A 3.5 kg battery pack slides sideways into a steel case on a mobile robot and lands blind on two plugs. This part guides it. One sits at the case's bottom and one, turned by 180°, at its top: 40 a year.

Sizes in mm, depth from the case's inner back face:
- Case inside: 170 wide, 293 high, 54 deep, with rounded inner bends.
- Pack: 150 wide. Its underside belongs 8.5 above the case's floor; its top ends 16.5 below the ceiling.
- Plugs: 10 across, in 10.6 bores of the pack; their tips, chamfered by 2, are at depth 12.
- On the case's floor stand three M5 nuts, 60 apart and 8.7 across, centred at depth 14, with screw ends 4 high.

A carer pushes the pack in by one handle, without seeing the plugs, and may start several millimetres off. The part is fixed through the case's back.

The shape combines slides, tapers and a pocket, and only 40 are needed a year. Printing it in PA12 powder makes it in one piece without a tool, and nylon slides well.

The lower shoe carries the pack on two runners, 8.5 mm above the floor. Their last 10 mm slope down by 4 mm, so a pack held low still rides up. Between them, a recess 130 mm wide clears the three nuts and their screws.

Cheeks at both ends centre the pack with 0.5 mm of play a side. They are parallel up to a depth of 20 mm, and the plugs' tips are at 12 mm. The pack is thus lined up sideways 8 mm before it meets them. Further out, each cheek flares by 5.5 mm to catch a crooked start.

Powder printing holds only about ±0.3%, or ±0.45 mm on the 151 mm between the cheeks. A play of 0.2 mm a side would be less than the 0.3 mm that the plugs have in their bores, but at worst the cheeks would pinch the pack by 0.05 mm. With 0.5 mm, the play stays between 0.27 and 0.73 mm, and the plugs' chamfers, which with the play in the bores catch 2.3 mm, do the rest.

A copy of the lower shoe at the top would stand 8 mm above the pack, and a pack held high could land on the plugs' tips. The upper shoe is therefore a version of its own, which printing makes without a tool too. Its runners are 15.5 mm high instead of 8.5 mm up to a depth of 15 mm, then slope back at 45°. The slope brings a high pack down 3 mm before it meets the plugs, and leaves 1 mm above it. With 0.73 mm sideways, the pack is then at most √(1² + 0.73²) = 1.24 mm off, and the plugs catch 2.3 mm. The program below builds both versions, each as a piece of its own, and shows the lower one; the upper one is its `upper.part`.

Each cheek has a 2.3 mm hole for a tapping screw from behind. A small chamfer clears the case's bend.

The part in build123d (millimetres):

```python
"""Battery shoes. The pack slides in on the lower one's runners, and the upper one's keep it down; the cheeks of both lead it onto its plugs.

Both are drawn as the lower one, and the upper one is turned by 180 degrees as it is fitted: x runs along the case and y up, both from its middle; z runs outward from the outside of its back, so depth 0 is z = 2.
"""

from build123d import *

SIDES = (-1, 1)  # left, right
CASE_H = 297
CASE_T = 2
CASE_FEET = (-60, 0, 60)
CASE_FOOT_Z = 16
BATTERY_L = 150
BATTERY_Y = (-138, 130)
SHOE_L, SHOE_H, SHOE_D, SHOE_PLAY, SHOE_LEAD, SHOE_SCREWS = 164, 30, 50, 0.5, (22, 38), [(s * 78.5, -126) for s in SIDES]  # runners and side guides for the pack
UPPER_GAP, UPPER_FLAT = 1, 17  # above the pack, and how far out the upper runners keep it; the plugs' tips are at z = 14
ALONG_X = Plane.YZ
CUT = Mode.SUBTRACT


def block(x, y, z, mode=Mode.ADD):
    """A box between two values on each axis; a single size is centred."""
    spans = [sorted(v) if isinstance(v, tuple) else (-v / 2, v / 2) for v in (x, y, z)]
    with Locations(Pos(*(sum(v) / 2 for v in spans))):
        Box(*(b - a for a, b in spans), mode=mode)


def boss(d, span, at=((0, 0),), on=Plane.XY, mode=Mode.ADD):
    with Locations(*[on.location * Pos(*p, sum(span) / 2) for p in at]):
        Cylinder(d / 2, abs(span[1] - span[0]), mode=mode)


def hole(d, span, at=((0, 0),), on=Plane.XY):
    boss(d, span, at, on, CUT)


def outline(points, on=Plane.XY):
    """A polygon through (u, v) or (u, v, corner radius)."""
    with BuildSketch(on) as sketch:
        Polygon(*[p[:2] for p in points], align=None)
        for u, v, radius in [p for p in points if len(p) > 2]:
            fillet(sketch.vertices().sort_by_distance((u, v, 0))[0], radius)
    return sketch.sketch


def across(y):
    """Places on it are (x, z); it faces -y."""
    return Plane.XZ.offset(-y)


with BuildPart() as shoe:
    floor, runner, side, (flat, mouth) = CASE_T - CASE_H / 2, BATTERY_Y[0], BATTERY_L / 2 + SHOE_PLAY, SHOE_LEAD
    extrude(outline([(floor + 2.5, CASE_T), (runner, CASE_T), (runner, SHOE_D - 10), (runner - 4, SHOE_D), (floor, SHOE_D), (floor, CASE_T + 2.5)], ALONG_X), SHOE_L / 2, both=True)
    for s in SIDES:
        cheek = [(side, CASE_T), (SHOE_L / 2, CASE_T), (SHOE_L / 2, mouth), (SHOE_L / 2 - 1, mouth), (side, flat)]
        extrude(outline([(s * x, z) for x, z in cheek], across(runner - 4)), SHOE_H - 4, dir=(0, 1, 0))
    block(2 * CASE_FEET[-1] + 10, (floor, runner), (CASE_FOOT_Z - 5.5, SHOE_D), CUT)
    hole(2.3, (CASE_T, CASE_T + 10), SHOE_SCREWS)

with BuildPart() as upper:
    add(shoe.part)
    high = -BATTERY_Y[1] - UPPER_GAP
    extrude(outline([(runner, CASE_T), (high, CASE_T), (high, UPPER_FLAT), (runner, UPPER_FLAT + high - runner)], ALONG_X), SHOE_L / 2, both=True)  # slopes back at 45 degrees
    block(2 * CASE_FEET[-1] + 10, (runner, high), (CASE_FOOT_Z - 5.5, SHOE_D), CUT)

result = shoe.part  # the lower one; the upper one is upper.part
```
